Each of a machine's three belt drives has an idler wheel whose bracket slides to tension the belt, so 1,200 brackets are needed a year. Taking the idler's axis in mid-adjustment as datum, the bracket lies on an aluminium floor 5 mm thick between ribs 39 mm apart, with two M3 threads 17 mm towards the motor, 4.5 either side of the centreline; the profile ends 16 mm behind the axis, and a fixed block 10 mm thick stands 29 mm in front of it, from which an M3 x 16 jack screw pushes the bracket away from the motor, 2 mm off centre and 3 mm above the floor. The idler turns on a pin with a knurled foot of 8.08 mm, its flanges are 23 mm across and begin 5.6 above the floor, and the belt pulls with up to 250 N at 15 above the floor; the adjustment needed is at least 2.5 mm each way.

A flat plate of 4 mm S235 steel is enough, laser-cut and zinc-plated. It is thick enough for the jack screw to meet its edge, and it stays 1.6 mm below the idler. Only the pin's seat is reamed, to 8 mm, so that the knurl bites.

The belt tips the bracket with 250 N x 15 mm = 3,750 N mm. Across the pin's hole 18 mm of width remains, and the stress is about 78 MPa, a third of the steel's yield point.

The plate is 35 x 26 mm. Two slots, 9.4 mm long for M3 screws, give 3 mm of adjustment each way. An M3 x 16 jack screw can't use it all: it reaches 16 - 10 = 6 mm out of its block, to 23 mm from the datum, and so pushes the bracket's front edge back from 25 mm by only 2 mm, 0.5 mm less than needed. The jack screw's designer is therefore asked for an M3 x 20, which reaches 10 mm and leaves the slots as the limit: there it stands 29 - 22 = 7 mm out of the block, and its head is still 3 mm short of the block's other side. The bracket is the same for either screw. At full travel the rear edge is 13 mm behind the datum, inside the profile's end. The screws are far enough forward that a button head of 5.7 mm still clears the idler's flange by about 0.3 mm with the slot at its end, so they can be tightened with the belt under tension.

CAD program (FreeCAD, mm):

```python
"""Idler bracket."""

import FreeCAD as App
import Part
from FreeCAD import Vector

PIN_SEAT = 8
BRACKET_X, BRACKET_W, BRACKET_T, BRACKET_SLOT = (-10, 25), 26, 4, 9.4
BRACKET_SCREWS = ((17, -4.5), (17, 4.5))
CLEARANCE = {3: 3.4, 4: 4.5, 5: 5.5, 6: 6.6}


def slot(x, y, length, width, height):
    """An upright slot, long in x, centred on x, y."""
    r = width / 2
    c = length / 2 - r
    wire = Part.Wire([
        Part.LineSegment(Vector(x - c, y - r, 0), Vector(x + c, y - r, 0)).toShape(),
        Part.Arc(Vector(x + c, y - r, 0), Vector(x + c + r, y, 0), Vector(x + c, y + r, 0)).toShape(),
        Part.LineSegment(Vector(x + c, y + r, 0), Vector(x - c, y + r, 0)).toShape(),
        Part.Arc(Vector(x - c, y + r, 0), Vector(x - c - r, y, 0), Vector(x - c, y - r, 0)).toShape(),
    ])
    return Part.Face(wire).extrude(Vector(0, 0, height))


bracket = Part.makeBox(BRACKET_X[1] - BRACKET_X[0], BRACKET_W, BRACKET_T, Vector(BRACKET_X[0], -BRACKET_W / 2, 0))
corners = [e for e in bracket.Edges if e.BoundBox.ZLength > BRACKET_T / 2]
bracket = bracket.makeFillet(2, corners)

for x, y in BRACKET_SCREWS:
    bracket = bracket.cut(slot(x, y, BRACKET_SLOT, CLEARANCE[3], BRACKET_T))
bracket = bracket.cut(Part.makeCylinder(PIN_SEAT / 2, BRACKET_T))

result = bracket
Part.show(result)
```
